- Ties a left and a right landing leg of a drone together and carries two hangers for its payload. Datum: the bar's middle.
- At each end it sits in a clamp with a 15.9 mm bore, whose seat is 100.4 mm from the datum. A horizontal M3 bolt crosses it at 87.9 mm.
- The hangers have 16 mm bores and sit at ±52 mm, each fixed by a vertical M3 screw through the bar.
- In a hard landing a hanger pulls down with up to 180 N, and the legs push or pull on the bar with up to 1,300 N.
- 400 a year, outdoors.

The bores ask for 15.875 mm tube, so the wall is what is left to settle. The hardest place is where a clamp's bolt bears on it: 1,300 N / (2 x 3 x 0.9 mm) = 240 MPa, just under the 276 MPa yield of 6061-T6, and that ignores the clamp's grip. So 0.9 mm is enough, and not by much.

Bending is mild. 180 N at 36 mm from the bolt gives 6.5 N m. With the vertical screw hole taken out of top and bottom, the tube still has about 109 mm³, so it sees 60 MPa.

The bar is sawn to 200.9 mm, which fills the clamps to their seats and so sets the distance between the legs. Four 3.2 mm cross holes, two upright and two level, are drilled in one jig. They keep the hangers upright and the clamps square. It is then anodised.

The model, in CadQuery:

```python
"""Upper bar. It is drawn along z from its middle; as fitted, x is vertical and y is level."""

import math
import cadquery as cq

ARM_HEIGHT = 360
GEAR_D = 15.875
GEAR_WALL = 0.9
SLEEVE_D = 21
SKID_X = 236
SKID_Z = SLEEVE_D / 2 - ARM_HEIGHT
SPLAY = 25
SIN, COS = math.sin(math.radians(SPLAY)), math.cos(math.radians(SPLAY))
BAR_Z = (-92, -204)
BAR_SEAT = 15.5
TEE_BOLT = 28
RAIL_X = 52


def leg_run(z):
    """The distance along a leg from its skid up to height z."""
    return (z - SKID_Z) / COS


def leg_x(z):
    return SKID_X - leg_run(z) * SIN


BAR_L = [2 * (leg_x(z) - BAR_SEAT) for z in BAR_Z]


def tube(d, wall, start, end):
    return (
        cq.Workplane("XY")
        .workplane(offset=start)
        .circle(d / 2)
        .circle(d / 2 - wall)
        .extrude(end - start)
    )


length = BAR_L[0]

result = tube(GEAR_D, GEAR_WALL, -length / 2, length / 2)
for plane, run in (("YZ", RAIL_X), ("XZ", length / 2 + BAR_SEAT - TEE_BOLT)):
    holes = (
        cq.Workplane(plane)
        .pushPoints([(0, run), (0, -run)])
        .circle(1.6)
        .extrude(GEAR_D, both=True)
    )
    result = result.cut(holes)
```
